A coping saw's blade is held at its handle end by this part, which also joins it to the tightening screw.

- Datum: the inner face of the frame's rear eye, and the eye's axis.
- Screw: steel, M6, on the axis. Its 8 mm shoulder is 1 mm long and ends flush with the datum face. Behind that is a knurled head 9.5 mm across and 1.5 mm long. The two parts are never separated.
- Blade: 3 × 0.5 mm, with 2 mm beyond its pin. The pin is 1 mm across and 5 mm long, 9 mm inboard of the datum and 1.5 mm off the axis toward the teeth.
- Within 29 mm of the axis, the frame's leg stands up to 2.1 mm inboard of the datum.
- Pull: up to 145 N lasting and 175 N in a stroke. The screw's shoulder takes the clamping force.
- A thumb must hold the part against turning while the screw is tightened, and see its angle.
- Yearly need: 100,000.

Since the screw never comes out, I cast the holder round its head in zinc. That saves a joint and an assembly step. The casting is nickel plated over copper.

The domed collar is 12 mm across, which leaves at least 1 mm of zinc round the head. The zinc hooks behind the head's ledge, where 175 N over about 12 mm² is 15 MPa. It also fills the head's knurl, which the model leaves out, so the screw can't turn in the holder. The collar's face is flush with the steel shoulder, so the clamp doesn't depend on the zinc, which creeps.

The nose is 7 mm thick and ends 4 mm past the pin. Its notch leans so that the pull seats the pin. The 0.65 mm slot is sawn with a 12 mm cutter, which stops 0.5 mm short of the steel.

The thumb lever is 3 mm thick and reaches 23.5 mm. It stands on the nose's far end, so it turns inside the leg with over 5 mm to spare. Lever, nose and notch all draw from one parting plane.

The model, in CadQuery:

```python
"""Rear holder."""

import math

import cadquery as cq

BLADE_Y = -1.5  # its middle line, off the swivel's axis
PIN_D = 1
HEAD_D, HEAD_RIM = 12, 1
REAR_PIN = 9
NOSE_D, NOSE_END, NOSE_EDGE = 7, 4, 0.5  # the nose ends NOSE_END past the pin
LEVER_T, LEVER_EDGE, LEVER_REACH, LEVER_TIP = 3, 0.6, 23.5, 5
REAR_LEVER_ROOT = 7
NOTCH_R, NOTCH_LEAN, NOTCH_HOOK = 0.6, 20, 0.7  # a pin is pushed back by NOTCH_HOOK to leave its notch
SLOT_W, SLOT_TOP, SLOT_R = 0.65, 0.8, 6  # sawn to take the standard blade
DRAFT, ROOT_R = 3, 0.3
SCREW_D = 6
SCREW_L = 32
SCREW_CHAMFER = 0.7
SCREW_SHOULDER_D, SCREW_SHOULDER_L, SCREW_HEAD_D, SCREW_HEAD_L = 8, 1, 9.5, 1.5


def half_ball():
    """A holder's head, behind x = 0."""
    r = HEAD_D / 2
    return (
        cq.Workplane("XY")
        .moveTo(-HEAD_RIM - r, 0)
        .lineTo(0, 0)
        .lineTo(0, r)
        .lineTo(-HEAD_RIM, r)
        .threePointArc((-HEAD_RIM - r * math.sqrt(0.5), r * math.sqrt(0.5)), (-HEAD_RIM - r, 0))
        .close()
        .revolve(360, (0, 0, 0), (1, 0, 0))
    )


def nose(length):
    """A holder's round nose, from x = 0 back to x = -length."""
    return cq.Workplane("YZ").circle(NOSE_D / 2).extrude(-length).faces("<X").edges().fillet(NOSE_EDGE)


def lever(outline):
    return (
        cq.Workplane("XY", origin=(0, 0, -LEVER_T / 2))
        .placeSketch(outline)
        .extrude(LEVER_T)
        .faces("|Z")
        .edges()
        .fillet(LEVER_EDGE)
    )


def notch():
    """Seat of a pin at x = 0. It leans, so that a pull toward +X draws the pin in."""
    x, y = PIN_D / 2 - NOTCH_R, BLADE_Y + NOTCH_R
    back = x - 2 * NOTCH_HOOK
    lean = math.radians(NOTCH_LEAN)
    mouth = (-math.sin(lean) * NOSE_D / 2, -math.cos(lean) * NOSE_D / 2)

    def rounding(centre_x, angle):
        a = math.radians(angle)
        return (centre_x + NOTCH_R * math.cos(a), BLADE_Y + NOTCH_R * math.sin(a))

    heel = rounding(back, 180 - NOTCH_LEAN)
    return (
        cq.Workplane("XY")
        .moveTo(x, y)
        .threePointArc(rounding(x, (90 - NOTCH_LEAN) / 2), rounding(x, -NOTCH_LEAN))
        .line(*mouth)
        .lineTo(heel[0] + mouth[0], heel[1] + mouth[1])
        .lineTo(*heel)
        .threePointArc(rounding(back, (270 - NOTCH_LEAN) / 2), (back, y))
        .close()
        .extrude(HEAD_D / 2, taper=-DRAFT)
        .mirror("XY", union=True)
    )


def rear_casting():
    end = -REAR_PIN - NOSE_END
    outer, root = end + NOSE_EDGE, LEVER_T / 2
    outline = (
        cq.Sketch()
        .polygon([
            (outer, root),
            (outer + REAR_LEVER_ROOT, root),
            (outer + LEVER_TIP, LEVER_REACH),
            (outer, LEVER_REACH),
            (outer, root),
        ])
        .vertices(">Y")
        .fillet(LEVER_TIP / 2)
        .reset()
    )
    seat = notch().rotate((0, 0, 0), (0, 1, 0), 180).translate((-REAR_PIN, 0, 0))
    return half_ball().union(nose(-end)).union(lever(outline)).cut(seat).cut(make_tension_screw())


def make_tension_screw():
    head, top = -SCREW_SHOULDER_L, -SCREW_SHOULDER_L - SCREW_HEAD_L
    section = (
        cq.Sketch()
        .polygon([
            (top, 0),
            (SCREW_L, 0),
            (SCREW_L, SCREW_D / 2 - SCREW_CHAMFER),
            (SCREW_L - SCREW_CHAMFER, SCREW_D / 2),
            (0, SCREW_D / 2),
            (0, SCREW_SHOULDER_D / 2),
            (head, SCREW_SHOULDER_D / 2),
            (head, SCREW_HEAD_D / 2),
            (top, SCREW_HEAD_D / 2),
            (top, 0),
        ])
        .vertices(">Y")
        .fillet(ROOT_R)
        .reset()
        .vertices(cq.selectors.NearestToPointSelector((0, SCREW_D / 2, 0)))
        .fillet(ROOT_R)
        .reset()
    )
    return cq.Workplane("XY").placeSketch(section).revolve(360, (0, 0, 0), (1, 0, 0))


casting = rear_casting()

slot = (
    cq.Workplane("XY", origin=(-REAR_PIN - NOSE_END, SLOT_TOP - SLOT_R, -SLOT_W / 2))
    .slot2D(2 * NOSE_END + 2 * SLOT_R, 2 * SLOT_R)
    .extrude(SLOT_W)
)

result = casting.cut(slot)
```
